A magnet ring has to turn with a motor shaft at 4,000 rpm, true and flat in front of a sensor board. The piece that holds it also has to clamp the shaft's rear bearing. Zero is the rear face of that bearing's inner ring, which is 22.3 mm across; plus is rearwards.

The shaft offers a 20 k5 journal up to 1.2, then M20 x 0.5 from 2.1 to its end at 4.4. The magnet ring is 30 x 44 x 0.6 mm, and its front face belongs at 6.1. The board is at 8.1.

Around you is a fixed carrier: a wave spring of 23.4 mm bore lies in it up to 1.0, then comes a 24 mm bore up to 3.6, then 46.4 mm, with screw heads up to 4.8 outside a diameter of 43 mm. Inside you, a second encoder turns slowly: 16.9 mm across, widening to 29 mm from 5.2 on. It is fitted after yours. Tightening torque is 0.5 N m.

Two jobs in one piece save length: a nut at the front and a magnet carrier at the rear. Free-cutting steel turns cleanly to thin walls. I cut the pilot, thread and rim in one chucking, bore the ring's seat in a second, and blacken it.

A thread does not centre well, so the first 1.4 mm is a plain bore with 0.01 mm of play on the ground journal. M20 x 0.5 follows and engages about four turns, enough for 0.5 N m. The nut is 22.4 mm across, so it presses only on the inner ring and clears the wave spring by 0.5 mm and the carrier by 0.8 mm.

Above the carrier's web it widens into a shallow bell. Its 29.8 mm bore lets the second encoder sit inside, in the same plane, with 0.4 mm all round. A 0.9 mm plate then reaches out over the screw heads, 0.4 mm clear. A lip 0.5 mm high surrounds the magnet ring, centres it and leaves it 0.1 mm proud. Two 2 mm holes take a pin wrench.

The model, in OpenSCAD:

```openscad
// Motor encoder hub.

$fn = 192;
eps = 0.01;

EDGE = 0.2;  // broken edge
CLOSE_PLAY = 0.01;  // play of the pilot bore on the ground journal; fine turned to ISO 286 H6
BOND = 0.04;  // play of bonded seats
K5 = 0.006;  // bearing journals, ISO 286 k5

function spaced(count, first = 0) = [for (k = [0 : count - 1]) first + k * 360 / count];

function polar(diameter, angles) = [for (a = angles) diameter / 2 * [cos(a), sin(a)]];

REAR_BEARING = [20, 27, 4];  // 6704
REAR_BEARING_Z = 45.9;
RING_Z = 56;
HUB_PLATE_T = 0.9;
MOTOR_RING = [30, 44];
MOTOR_HUB_Z = REAR_BEARING_Z + REAR_BEARING[2];
NUT_D = 22.4;
NUT_L = 4.8;
NUT_PILOT_L = 1.4;
BELL_D = 32;
BELL_BORE = 29.8;
BELL_T = 0.8;
MOTOR_HUB_D = 45.2;
RING_LIP_H = 0.5;
WRENCH_XY = polar(26, spaced(2));  // for a pin wrench
WRENCH_D = 2;
MOTOR_RING_SEAT = RING_Z - MOTOR_HUB_Z;
MOTOR_HUB_L = MOTOR_RING_SEAT + RING_LIP_H;
NUT_PILOT_D = REAR_BEARING[0] + K5 + CLOSE_PLAY;

// Contour corners: diameter, z and, where the edge is broken, chamfer size
MOTOR_HUB_OUTSIDE = [
    [NUT_D, 0, EDGE],
    [NUT_D, NUT_L - BELL_T],
    [BELL_D, NUT_L - BELL_T, EDGE],
    [BELL_D, MOTOR_RING_SEAT - HUB_PLATE_T],
    [MOTOR_HUB_D, MOTOR_RING_SEAT - HUB_PLATE_T, EDGE],
    [MOTOR_HUB_D, MOTOR_HUB_L]
];
MOTOR_HUB_INSIDE = [
    [NUT_PILOT_D, 0, EDGE],
    [NUT_PILOT_D, NUT_PILOT_L],
    [REAR_BEARING[0], NUT_PILOT_L],
    [REAR_BEARING[0], NUT_L],
    [BELL_BORE, NUT_L],
    [BELL_BORE, MOTOR_RING_SEAT],
    [MOTOR_RING[1] + BOND, MOTOR_RING_SEAT],
    [MOTOR_RING[1] + BOND, MOTOR_HUB_L, EDGE]
];

function reversed(list) = [for (i = [len(list) - 1 : -1 : 0]) list[i]];

function point(corner) = [corner[0] / 2, corner[1]];

// Point at a distance from p on the way to q
function toward(p, q, distance) = p + distance * (q - p) / norm(q - p);

// Half section between two contours, with its chamfers, ready to revolve about z.
module section(outside, inside) {
    corners = concat(outside, reversed(inside));
    n = len(corners);
    polygon([
        for (i = [0 : n - 1])
            let (
                corner = corners[i],
                p = point(corner),
                before = point(corners[(i + n - 1) % n]),
                after = point(corners[(i + 1) % n])
            )
            each len(corner) == 3
                ? [toward(p, before, corner[2]), toward(p, after, corner[2])]
                : [p]
    ]);
}

module hub() {
    difference() {
        rotate_extrude()
            section(MOTOR_HUB_OUTSIDE, MOTOR_HUB_INSIDE);  // M20 x 0.5 inside
        for (xy = WRENCH_XY)
            translate([xy[0], xy[1], -eps])
                cylinder(d = WRENCH_D, h = MOTOR_HUB_L + 2 * eps);
    }
}

hub();
```
